The front bearing of a servo motor lies in a cast hub and must be kept from moving back out of it when the shaft is pushed inward with 200 N. Its outer ring is 47 mm in diameter and stands 0.15 mm proud of the hub's face. The hub has four M3 threads, 7 mm deep, on a 59 mm circle. A shaft collar, 27 mm in diameter, turns in the middle. Behind the bearing the winding's copper begins 9 mm from the ring's face, and at least 3 mm of that must stay free of metal, screw heads included. The surrounding bore is 84 mm. Yearly need: 5,000.

Four screws and a flat washer-like plate do this job. S355 plate, 2.5 mm thick, is blanked with all its holes in one stroke of a compound die, then tumbled and zinc plated.

The depth is tight. Plate and 3 mm screw heads take 5.5 mm of the 9, which leaves 3.5 mm to the copper.

The bore is 41 mm, so the plate covers 3 mm of the outer ring's edge and stays 7 mm clear of the turning collar. The outside is 70 mm, with 3.8 mm of metal beyond the 3.4 mm screw holes.

The bearing stands proud of the hub, so the plate meets the ring before the hub. Tightening the screws springs it slightly and clamps the ring without play. Each screw carries only 50 N of the push.

The part in CadQuery (millimetres):

```python
"""Bearing retainer."""

from math import cos, radians, sin
import cadquery as cq

THREADS = {2.5: (0.45, 2.05, 2.9), 3: (0.5, 2.5, 3.4), 4: (0.7, 3.3, 4.5), 5: (0.8, 4.2, 5.5), 6: (1, 5, 6.6)}
RETAINER_CIRCLE = 59
RETAINER_ANGLE = 22.5
RETAINER_D = 70
RETAINER_BORE = 41
RETAINER_T = 2.5


def polar(r, angle):
    return r * cos(radians(angle)), r * sin(radians(angle))


def circle_of(d, count, start):
    return [polar(d / 2, start + 360 * k / count) for k in range(count)]


RETAINER_SCREWS = circle_of(RETAINER_CIRCLE, 4, RETAINER_ANGLE)

retainer = (
    cq.Workplane("XY")
    .circle(RETAINER_D / 2)
    .circle(RETAINER_BORE / 2)
    .pushPoints(RETAINER_SCREWS)
    .circle(THREADS[3][2] / 2)
    .extrude(RETAINER_T)
)

result = retainer
```
